Last gear of a small reducer that turns a scrubbing pad at 30 rpm, both ways. Rated torque is 1.4 N·m, the peak 2.2 N·m.

Datum: the shaft's axis, with z = 0 on the shaft's collar.
- Shaft: a 7 mm square with corners turned to 9.2 mm, from z 0 to 10.2. The gear must sit on it without play.
- Pinion: acetal, 12 teeth, module 0.8, 20°, profile shift +0.3, axis 30.8 mm away, teeth from z 0.6 to 11.4. Its moulded teeth get thinner toward z 0, by 0.6° a flank. Ratio 65 to 12.
- Room: radius 27.4. The case floor is at z 0.2 outside radius 8; a bearing's boss hangs down to z 11.4 above, and its inner ring stands at z 11.2.

It runs in grease, in a case that damp air can enter, at 0 to 40 °C. Quantity: 100,000 a year.

At 2.2 N·m the teeth carry 2.2/0.026 = 85 N. Over a 10.2 mm face that is about 26 MPa at their roots, which moulded nylon bears, and nylon runs well against an acetal pinion. At this quantity, moulding is the cheap way to make 65 teeth.

The profile shift is −0.3, so that the pair keeps its 30.8 mm centres. Nylon grows as it takes up water, so the teeth are moulded 0.8% small. They taper the opposite way to the pinion's, which makes the flanks lie parallel. Their roots have 0.3 mm fillets.

A 2 mm web at mid-height, with six ribs on each face, joins hub and rim. The sections stay thin and even, so the gear shrinks round.

The square seat is formed by two core pins that meet half way. It is tightest there, by about 0.05 mm a side as moulded, and grips the shaft. The seat is not moulded small as the teeth are: when the nylon has grown 0.8%, it is wider by 3.5 × 0.008 = 0.03 mm a side. That leaves about 0.025 mm a side of grip at the middle, and none over the outer quarter at each end. A moulded seat can vary by as much, ±0.05 mm across, so a grown gear may work loose, and the brief allows no play. The core pins must therefore be made 0.03 mm a side smaller than drawn, which gives the grown gear its 0.05 mm back. A dry gear is then stretched by 0.08 mm on 3.5 mm at the middle, or 2.3%; dry nylon yields at about 4%. The hub stops at z 10.2, clear of the upper bearing.

CAD program (FreeCAD, mm):

```python
"""Output gear. The brief's z = 0, the collar's face under the gear, lies at z = 32.8 here."""

import math
import FreeCAD as App
import Part
from FreeCAD import Vector

DRAFT = 0.6  # degrees, on ribs, bosses and seats
RIB = 1.3
SPUR_M, PINION_TEETH, GEAR_TEETH, SPUR_SHIFT, SPUR_Z = 0.8, 12, 65, 0.3, (33.4, 44.2)
SPUR_ROOT_R = 0.3  # fillets at the roots of the moulded teeth
WORM_M = 0.6
WORM_PD = 7
WORM_WHEEL_TEETH = 46
SPUR_BACKLASH = 0.18
NYLON_SWELL = 0.008  # the output gear's teeth are moulded so much small, and grow to size as they take up water
WORM_Y = -41
PIN_Y = WORM_Y + (WORM_PD + WORM_M * WORM_WHEEL_TEETH) / 2
PIN_X = math.sqrt((SPUR_M * (PINION_TEETH + GEAR_TEETH) / 2) ** 2 - PIN_Y ** 2)
SQUARE_AF, SQUARE_D, SQUARE_TOP = 7, 9.2, 43  # the gear's seat: across flats, across its turned corners, height of its end
SHAFT_Z = (11, 20, 32, 32.8, 44, 48)  # end, top of the wheel's flats, collar, gear seat, upper journal, top
Z_AXIS = Vector(0, 0, 1)


def slope(degrees):
    return math.tan(math.radians(degrees))


def boss(d, root, tip, draft=DRAFT):
    """A round boss or cored hole along z, d across at the tip and wider at the root."""
    wide = d / 2 + abs(tip - root) * slope(draft)
    radii = (wide, d / 2) if tip > root else (d / 2, wide)
    return Part.makeCone(*radii, abs(tip - root), Vector(0, 0, min(root, tip)))


def drafted(x0, x1, width, root, tip, draft=DRAFT):
    """A block from x0 to x1, width across at z = root and narrowing on all sides to z = tip."""
    sections = []
    for z in (root, tip):
        inset = abs(z - root) * slope(draft)
        a, b, y = x0 + inset, x1 - inset, width / 2 - inset
        sections.append(Part.makePolygon([Vector(a, -y, z), Vector(b, -y, z), Vector(b, y, z), Vector(a, y, z), Vector(a, -y, z)]))
    return Part.makeLoft(sections, True, True)


def spokes(r0, r1, width, count, root, tip):
    """Radial ribs."""
    rib = drafted(r0, r1, width, root, tip)
    return [rib.rotated(Vector(0, 0, 0), Z_AXIS, 360 * k / count) for k in range(count)]


def turned(points):
    """An outline of (radius, z), revolved about z."""
    corners = [Vector(r, 0, z) for r, z in points]
    return Part.Face(Part.makePolygon(corners + corners[:1])).revolve(Vector(0, 0, 0), Z_AXIS, 360)


def gear_seat(root, tip, grow=0.0, draft=DRAFT):
    """A square with turned corners."""
    flats, corners = SQUARE_AF + 2 * grow, SQUARE_D + 2 * grow
    square = drafted(-flats / 2, flats / 2, flats, root, tip, draft)
    return square.common(boss(corners - 2 * abs(tip - root) * slope(draft), root, tip, draft))


def gear_outline(module, teeth, backlash, shift=0.0, first=0.0, grow=0.0, z=0.0):
    """20 degree involute teeth with round roots, the first of them at the angle first, offset by grow.

    Gives the outline with its teeth a little too long, and the polygon that trims their tips."""
    pitch, alpha = module * teeth / 2, math.radians(20)
    base, tip, root = pitch * math.cos(alpha), pitch + module * (1 + shift), pitch - module * (1.25 - shift)
    thick = module * (math.pi / 2 + 2 * shift * math.tan(alpha)) - backlash / 2
    involute = lambda a: math.tan(a) - a
    half = lambda r: thick / 2 / pitch + involute(alpha) - involute(math.acos(min(base / r, 1)))
    spot = lambda r, a: Vector(r * math.cos(a), r * math.sin(a), 0)
    radii = (root, (root + tip) / 2 + 0.1 * module, tip)

    # one flank of a tooth that points along x, and the fillet between it and the flat root
    flank = Part.Circle(*[spot(r, half(r)) for r in radii])
    centre, radius = flank.Center, flank.Radius
    gap = math.pi / teeth
    out, along = spot(1, gap), spot(1, gap + math.pi / 2)
    reach = spot(root, half(root)).dot(out) + SPUR_ROOT_R
    side = centre.dot(along) + math.sqrt((radius + SPUR_ROOT_R) ** 2 - (reach - centre.dot(out)) ** 2)
    corner = out * reach + along * side
    crest = tip * math.cos(half(tip))
    foot = math.atan2(corner.y - centre.y, corner.x - centre.x)
    top = math.acos((crest + 0.2 - centre.x) / radius)
    fall = [
        [centre + spot(radius + grow, a) for a in (top, (top + foot) / 2, foot)],
        [corner - spot(SPUR_ROOT_R - grow, a) for a in (foot, (foot + gap) / 2, gap)],
    ]
    rise = [[Vector(p.x, -p.y, 0) for p in reversed(arc)] for arc in reversed(fall)]

    lift = Vector(0, 0, z)
    place = lambda p, k: App.Rotation(Z_AXIS, first + 360 * k / teeth).multVec(p) + lift
    edges = []
    for k in range(teeth):
        arcs = [[place(p, k) for p in arc] for arc in rise + fall]
        edges += [
            Part.Arc(*arcs[0]),
            Part.Arc(*arcs[1]),
            Part.LineSegment(arcs[1][-1], arcs[2][0]),
            Part.Arc(*arcs[2]),
            Part.Arc(*arcs[3]),
            Part.LineSegment(arcs[3][-1], place(rise[0][0], k + 1)),
        ]
    tips = [place(Vector((crest + grow) / math.cos(gap), 0, 0), k + 0.5) for k in range(teeth)]
    return Part.Wire([e.toShape() for e in edges]), Part.makePolygon(tips + tips[:1])


def moulded_teeth(low, high, module, teeth, backlash, shift, first):
    """Spur teeth with round roots that narrow upward, and are true to size half way."""
    outlines, tips = [], []
    for z in (low, high):
        grow = ((low + high) / 2 - z) * slope(DRAFT)
        outline, polygon = gear_outline(module, teeth, backlash, shift, first, grow, z)
        outlines.append(outline)
        tips.append(polygon)
    return Part.makeLoft(outlines, True, True).common(Part.makeLoft(tips, True, True))


MESH_ANGLE, GEAR_WAIST = math.degrees(math.atan2(PIN_Y, PIN_X)), (SHAFT_Z[3] + SQUARE_TOP) / 2


def make_output_gear():
    low, high = SPUR_Z[0] + 0.3, SPUR_Z[1] - 0.3
    mid, rim, hub = (low + high) / 2, SPUR_M * GEAR_TEETH / 2 - 3.6, 6.6
    gear = moulded_teeth(low, high, SPUR_M * (1 - NYLON_SWELL), GEAR_TEETH, SPUR_BACKLASH, -SPUR_SHIFT, MESH_ANGLE + 180 / GEAR_TEETH)
    for z, web in ((low, mid - 1), (high, mid + 1)):
        gear = gear.cut(turned([(hub, z), (rim, z), (rim - 0.3, web), (hub + 0.3, web)]))
        gear = gear.fuse(spokes(hub - 1, rim + 1, RIB + 0.2, 6, web, z + math.copysign(1.2, mid - z)))
    gear = gear.fuse(boss(2 * hub - 0.1, low, SHAFT_Z[3])).removeSplitter()
    gear = gear.cut(Part.makeCylinder(hub + 0.5, high - SQUARE_TOP, Vector(0, 0, SQUARE_TOP)))  # the hub stays clear of the upper bearing
    for end in (SHAFT_Z[3], SQUARE_TOP):  # tightest in the middle, where two core pins meet
        gear = gear.cut(gear_seat(end, GEAR_WAIST))
    gear = gear.cut(gear_seat(SHAFT_Z[3], SHAFT_Z[3] + 0.6, 0.3, 30))
    return gear.removeSplitter()


result = make_output_gear()
Part.show(result)
```
